A servo's control board lies in this cover, which shuts the case from below and lets the lead out. The servo must stay dry at IP67. z is up from the servo's base, x from its middle, in mm.

- The case above is 40 x 20, corners bevelled 1.6, and starts at z 7 with a recess 38.15 x 18.15, 1.6 deep. Its lowest 0.85 is widened to 39 x 19 for a 0.6 O-ring, which goes between.
- Board: 16 wide, x -15 to 17.2, underside z 2.6, its corners cut off by 2.4 at the lead's end and 4.4 at the other. Screw heads and parts hang up to 1.3 below it, over a 0.2 insulating film.
- Four M2 x 25 socket screws at ±17.4, ±7.4 end at z 28. Their heads are 3.8 x 2 and must not stand below the base; each has a 0.4 cord O-ring.
- The lead's rubber grommet snaps through the wall at x -20, z 3.8. Its neck is 5.9 x 3.3 with round ends and 1.5 long.
- 3,000 a year.

Three directions need cutting: the inside, the base and the lead's window. I mill the cover from 6061-T6 in three set-ups and anodise it.

The floor is 0.8 mm. With the film on it, 1.6 mm stays free under the board, enough for what hangs there. The room is 37 x 16.6 mm, which gives the board 0.3 mm a side and makes the end wall the 1.5 mm that the grommet's neck wants. The window is 5.6 x 3 mm, 0.3 mm under the neck each way, so the rubber is squeezed all round.

A spigot 1.6 mm high enters the case with 0.025 mm a side, and the O-ring lies round its foot.

Screws that end at z 28 have their heads seated at z 3, so the heads stop 1 mm above the base. Each seat has a pocket 0.32 mm deep, which squeezes the 0.4 mm O-ring by a fifth. Bosses of 2.6 mm radius leave 0.6 mm round the 4 mm counterbores. The base is relieved 1.5 mm at its corners, and one groove runs round the outside.

The part in build123d (millimetres):

```python
"""Bottom cover."""

import math
from collections import namedtuple
from build123d import *

LENGTH = 40
WIDTH = 20
BEVEL = 1.6  # upright corners
GROOVES, GROOVE_PITCH, GROOVE_W, GROOVE_DEPTH = 7, 2.5, 1.3, 0.4
UPPER_SEAM = 22
GROOVE_TOPS = [UPPER_SEAM - k * GROOVE_PITCH for k in range(GROOVES)]
LOWER_SEAM = GROOVE_TOPS[-1]
RELIEF_R, RELIEF_DEPTH = 2.1, 1.5  # corner reliefs of the base
SPIGOT_INSET, SPIGOT_H, SPIGOT_R = 0.95, 1.6, 1.6
LEAD_IN = 0.3
COVER_TOP = LOWER_SEAM + SPIGOT_H
Thread = namedtuple("Thread", "d pitch drill clear")
M2 = Thread(2, 0.4, 1.6, 2.2)
CASE_SCREWS = [(i * 17.4, j * 7.4) for i in (-1, 1) for j in (-1, 1)]
CASE_SEAT = 3
CASE_BORE_D = 4
CASE_POCKET_D = 2.95
CASE_POCKET_H = 0.32
ROOM_L = 37
ROOM_W = 16.6
FLOOR, COVER_R, COVER_BOSS_R = 0.8, 1.6, 2.6
SHEET_GAP = 0.3
LEAD_Z = 3.8
WALL = (LENGTH - ROOM_L) / 2
WINDOW_W = 5.6
WINDOW_H = 3
ON_BASE = (Align.CENTER, Align.CENTER, Align.MIN)
FROM_TOP = (Align.CENTER, Align.CENTER, Align.MAX)


def level(z):
    return Plane.XY.offset(z)


def case_outline(inset=0.0, rounded=False):
    """The case in plan, set in all round; rounded ones run parallel to the spigot."""
    with BuildSketch() as plan:
        Rectangle(LENGTH - 2 * inset, WIDTH - 2 * inset)
        chamfer(plan.vertices(), BEVEL - inset * (2 - math.sqrt(2)))
        if rounded:
            fillet(plan.vertices(), SPIGOT_R + SPIGOT_INSET - inset)
    return plan.sketch


def room(width, boss_r, corner_r, end=ROOM_L / 2):
    """A pocket from the cable end to X = end that leaves a boss at each case screw."""
    with BuildSketch() as plan:
        with Locations((-ROOM_L / 2, 0)):
            Rectangle(ROOM_L / 2 + end, width, align=(Align.MIN, Align.CENTER))
        with Locations(CASE_SCREWS):
            Circle(boss_r, mode=Mode.SUBTRACT)
        fillet(plan.vertices(), corner_r)
    return plan.sketch


def cover_room():
    return room(ROOM_W, COVER_BOSS_R, COVER_R)


def corner_reliefs():
    with BuildSketch() as plan:
        for x, y in CASE_SCREWS:
            with Locations((x + math.copysign(RELIEF_R, x), y + math.copysign(RELIEF_R, y))):
                RectangleRounded(4 * RELIEF_R, 4 * RELIEF_R, RELIEF_R)
    return plan.sketch


def from_below(z):
    return Plane((0, 0, z), x_dir=(1, 0, 0), z_dir=(0, 0, -1))


def spigot():
    with BuildPart() as part:
        extrude(case_outline(SPIGOT_INSET, True), SPIGOT_H)
        chamfer(part.edges().group_by(Axis.Z)[-1], LEAD_IN)
    return part.part


def groove():
    """One groove round the case, from its top edge down."""
    with BuildPart() as tool:
        Box(LENGTH + 2, WIDTH + 2, GROOVE_W, align=FROM_TOP)
        extrude(case_outline(GROOVE_DEPTH), -GROOVE_W, mode=Mode.SUBTRACT)
    return tool.part


with BuildPart() as cover:
    extrude(case_outline(), LOWER_SEAM)
    with Locations((0, 0, LOWER_SEAM)):
        add(groove(), mode=Mode.SUBTRACT)
        add(spigot())
    extrude(corner_reliefs(), RELIEF_DEPTH, mode=Mode.SUBTRACT)
    # room for the board, and the seats of the screws
    extrude(level(FLOOR) * cover_room(), COVER_TOP - FLOOR, mode=Mode.SUBTRACT)
    with Locations(from_below(CASE_SEAT)), Locations(CASE_SCREWS):
        Cylinder(CASE_BORE_D / 2, CASE_SEAT, align=ON_BASE, mode=Mode.SUBTRACT)
        Cylinder(CASE_POCKET_D / 2, CASE_POCKET_H, align=FROM_TOP, mode=Mode.SUBTRACT)
        Cylinder(M2.clear / 2, COVER_TOP, align=FROM_TOP, mode=Mode.SUBTRACT)
    # window for the strain relief
    with BuildSketch(Plane.YZ.offset(-LENGTH / 2)):
        with Locations((0, LEAD_Z)):
            SlotOverall(WINDOW_W, WINDOW_H)
    extrude(amount=WALL + SHEET_GAP, mode=Mode.SUBTRACT)

result = cover.part
```
